While a drone sprays, air must enter its pesticide tank as fast as liquid leaves, up to 8 L/min. This cap closes the vent neck and carries the valve that lets air through. The neck has a 55 mm outside thread of 3 mm pitch, from 5 to 19 mm below its rim. A flat rubber ring, 53.6 mm outside, 41 mm inside and 3 mm thick, must stay in the cap when it is taken off. The valve is a rubber umbrella 18 mm across that lies against the cap's inner face; its 4 mm stem snaps through a 2.5 mm wall. Gloved hands turn the cap, in sun and among chemicals. 3,000 are needed yearly.

Polypropylene withstands the chemicals and is cheap to mould. Sun makes the plain grade brittle, and a cracked cap would spill pesticide, so a UV-stabilised grade must be ordered. The top is 2.5 mm thick, as the valve's stem requires, with a 4 mm hole in the middle. Four 2.5 mm ports sit on an 11 mm circle, well under the umbrella. They pass 8 L/min at about 7 m/s, which costs less than 1 mbar.

A single thick skirt would sink and warp, so there are two thinner ones. The inner one holds the thread. It is moulded 4.0 to 4.5 mm thick, to leave at least 2.6 mm behind the thread, so the top may sink a little above it; the thread, cut afterwards, still runs true. The outer one, 72 mm across and 28 mm high overall, gives a gloved hand its grip on 16 ribs. The ribs are 2.6 mm rounds that stand 0.8 mm proud at the open edge and end within the skirt's wall. Rounds of 3.6 mm with the same outside would bulge up to 0.8 mm into the gap between the skirts and undercut the mould's core by 0.4 mm.

The thread is chased on a lathe after moulding, so the mould needs no unscrewing core. The same set-up cuts a groove 54 mm across and 3 mm high under the top. The ring snaps into it and stays with the cap.

The part in build123d (millimetres):

```python
"""Vent cap. z = 0 is the inside of its top, 2.4 mm above the neck's rim once the ring is squeezed; +z points out of the tank."""

from collections import namedtuple
from math import cos, radians, sin, tan
from build123d import *

CUT = Mode.SUBTRACT


def polar(r, angle, start=(0, 0)):
    return (start[0] + r * cos(radians(angle)), start[1] + r * sin(radians(angle)))


def ring(d, count, first=0):
    return [polar(d / 2, first + 360 * k / count) for k in range(count)]


Neck = namedtuple("Neck", "at d top cap_d cap_h")
VENT = Neck((-38, -30), 55, 532, 72, 28)
VENT_STEM = 4
VENT_PORTS = ring(11, 4, 45)
SEAL_GROOVE = 1.1
GROOVE_STEP = 0.3
NECK_DEPTH = 1.6
CAP_THREAD = 17.5
CAP_RUN_OUT = 4.5
CAP_WALL = 2.5
SEAL_T = 3


def outline(points, plane=Plane.XY, radius=0):
    """A sketch through the points; a third number in a point is that corner's radius."""
    with BuildSketch(plane) as sketch:
        Polygon(*[p[:2] for p in points], align=None)
        for p in points:
            if r := p[2] if len(p) > 2 else radius:
                fillet(sketch.vertices().sort_by_distance((p[0], p[1], 0))[0], r)
    return sketch.sketch


def pegs(spots, d, start, end, draft=0, mode=Mode.ADD, plane=Plane.XY):
    """Round bosses or holes, d across at start."""
    radii = [d / 2, d / 2 - abs(end - start) * tan(radians(draft))][::1 if end > start else -1]
    with Locations(*[plane.location * Pos(p[0], p[1], (start + end) / 2) for p in spots]):
        return Cone(*radii, abs(end - start), mode=mode) if draft else Cylinder(d / 2, abs(end - start), mode=mode)


def turned(profile, mode=Mode.ADD):
    return revolve(outline(profile, Plane.XZ), Axis.Z, mode=mode)


CENTRE = [(0, 0)]


def seal_d(neck):
    return neck.d - 2 * (NECK_DEPTH - SEAL_GROOVE) - 0.4


moulded = False
neck = VENT
moulded = moulded
hole = VENT_STEM

r, skirt, ribs = neck.d / 2, CAP_WALL - neck.cap_h, round(neck.d / 3.5)
with BuildPart() as cap:
    turned([(0, CAP_WALL), (neck.cap_d / 2 - 1.5, CAP_WALL, 4), (neck.cap_d / 2 - 0.8, skirt), (neck.cap_d / 2 - 2.8, skirt), (neck.cap_d / 2 - 3.6, 0),
            (r + 2.85, 0), (r + 2.62, -CAP_THREAD), (r - NECK_DEPTH + 0.23, -CAP_THREAD), (r - NECK_DEPTH, 0), (0, 0)])
    pegs(ring(neck.cap_d - 2.6, ribs), 2.6, skirt, skirt + 12, 2)  # grip ribs; they end within the skirt's wall, so the core draws
    if hole:
        pegs(CENTRE, hole, 0, CAP_WALL, mode=CUT)
        pegs(VENT_PORTS, 2.5, 0, CAP_WALL, mode=CUT)
    if not moulded:
        pegs(CENTRE, neck.d, -CAP_THREAD, -CAP_RUN_OUT, mode=CUT)
        pegs(CENTRE, seal_d(neck) + 0.4, -SEAL_T - GROOVE_STEP, -GROOVE_STEP, mode=CUT)

result = cap.part
```
